A carriage rolls on V wheels, and half of them must be adjustable to press into their track. This part stands between such a wheel and the carriage plate, on the wheel's axle bolt.

- Axle: M5 bolt, with a 10 mm washer on the plate's far side.
- Plate: acrylic, milled to 5 mm at the axle by a washer seat 12 mm across, with a 7.5 mm hole. The bolt's clamping force must not crush it.
- The wheel's middle plane lies 12.5 mm from the plate. The wheel's hub and its shim, 8 mm across, take 6.5 mm of that.
- Adjustment: the axle must move over at least 1.4 mm, with a spanner, while the wheel is in place.
- Wheel load: about 82 N, square to the axle.
- Each product has four; 200 a year.

Turning an off-centre bore moves the axle. With 0.75 mm of offset, half a turn gives 1.5 mm.

The gap left for the part is 12.5 − 6.5 = 6 mm, so its body is 6 mm of hexagon bar, 10 mm across flats. The bar brings the spanner flats with it, and only the sleeve has to be turned.

The sleeve is 7.44 mm across and turns in the plate's 7.5 mm hole. It is 4.95 mm long, 0.05 mm less than the plate. The washer therefore squeezes the plate by 1%, which takes about 1 kN and puts some 30 MPa on the acrylic, well under the 100 MPa or so that would crush it. Then it lands on metal, which carries the rest of the bolt's force past the acrylic.

The 5.1 mm bore leaves little at the sleeve's thin side: 3.72 − 0.75 − 2.55 = 0.42 mm. That is why I choose stainless 303 over aluminium. It also turns freely and needs no plating, which would eat into the fit. The bore is drilled in a jig that sets the offset.

At the sleeve's tip a 0.3 mm chamfer would leave only 0.12 mm of the thin side, a lip that the drill can tear. The chamfer is therefore 0.1 mm, which leaves 0.32 mm.

The model, in CadQuery:

```python
"""Eccentric spacer."""

import math

import cadquery as cq

SHEET = 5
LEAD_IN = 0.1  # more would leave the sleeve's thin side a lip that the drill can tear
SPACER_D = 10  # width across flats
SPACER_LENGTH = 6
SPACER_BORE = 5.1
SLEEVE_HOLE = 7.5  # the spacer's sleeve keeps the bolt from crushing the plate
SLEEVE_D = SLEEVE_HOLE - 0.06
SLEEVE_LENGTH = SHEET - 0.05  # nips the plate under its milled washer seat
ECCENTRICITY = 0.75

spacer = (
    cq.Workplane("XY")
    .polygon(6, SPACER_D / math.cos(math.pi / 6))
    .extrude(-SPACER_LENGTH)
    .faces(">Z")
    .workplane()
    .circle(SLEEVE_D / 2)
    .extrude(SLEEVE_LENGTH)
    .faces(">Z")
    .edges()
    .chamfer(LEAD_IN)
    .faces(">Z")
    .workplane()
    .pushPoints([(-ECCENTRICITY, 0)])
    .hole(SPACER_BORE)
)

result = spacer
```
